A high-voltage transformer stands in the bottom of a welding machine's cabinet, on a floor of 3 mm sheet that can't carry it alone. Two bearers under the floor take its weight to the cabinet's side rails. The rails are 50 x 50 x 2.5 mm steel tube and stand 710 mm apart.

With its rectifier the transformer weighs about 65 kg, of which the core is 41 kg. It is held by four M10 bolts, two through each bearer, at ±140 mm from the bearer's middle. Each bolt therefore brings 160 N.

The bolts are put in from below and tightened fully. Each runs in a steel sleeve of 16 mm diameter and 50 mm length, which is welded into the bearer and takes the clamping force. The bearer must hold the sleeves upright and in place for welding.

Indoor use, up to 35 °C. We need 400 bearers a year.

Strength hardly decides this part. Each bolt's 160 N acts 215 mm from the end, and at the sleeve holes 160 x 215 / 5,050 gives only 7 N/mm². So I take the tube that the side rails are already cut from, 50 x 50 x 2.5 mm in S235. It needs no further stock, and its height equals the sleeves' 50 mm, so they end flush with both walls.

The bearer is sawn to 710 mm, drilled, welded between the rails and under the floor, and powder coated with the cabinet.

Two holes of 16.25 mm go through the top and bottom walls at ±140 mm. They leave the 16 mm sleeves 0.25 mm of play, enough to push them in by hand, and both walls hold them upright for welding. Without the sleeves, a tightened M10 bolt would draw the 2.5 mm walls together.

CAD program (OpenSCAD, mm):

```openscad
// Floor bearer.

$fn = 96;

BASE_W = 810;
TUBE = 50;
TUBE_WALL = 2.5;
TUBE_R = 4;
OPEN_W = BASE_W - 2 * TUBE;
CRUSH_HOLE = 16.25;
TX_FOOT_X = 140;

module rounded_square(size, r) {
    offset(r = r)
        square(size - 2 * r, center = true);
}

// Along X about its middle.
module square_tube(length) {
    rotate([90, 0, 90])
        linear_extrude(height = length, center = true)
            difference() {
                rounded_square(TUBE, TUBE_R);
                rounded_square(TUBE - 2 * TUBE_WALL, TUBE_R - TUBE_WALL);
            }
}

difference() {
    square_tube(OPEN_W);
    for (x = [-TX_FOOT_X, TX_FOOT_X])
        translate([x, 0, 0])
            cylinder(d = CRUSH_HOLE, h = 2 * TUBE, center = true);
}
```
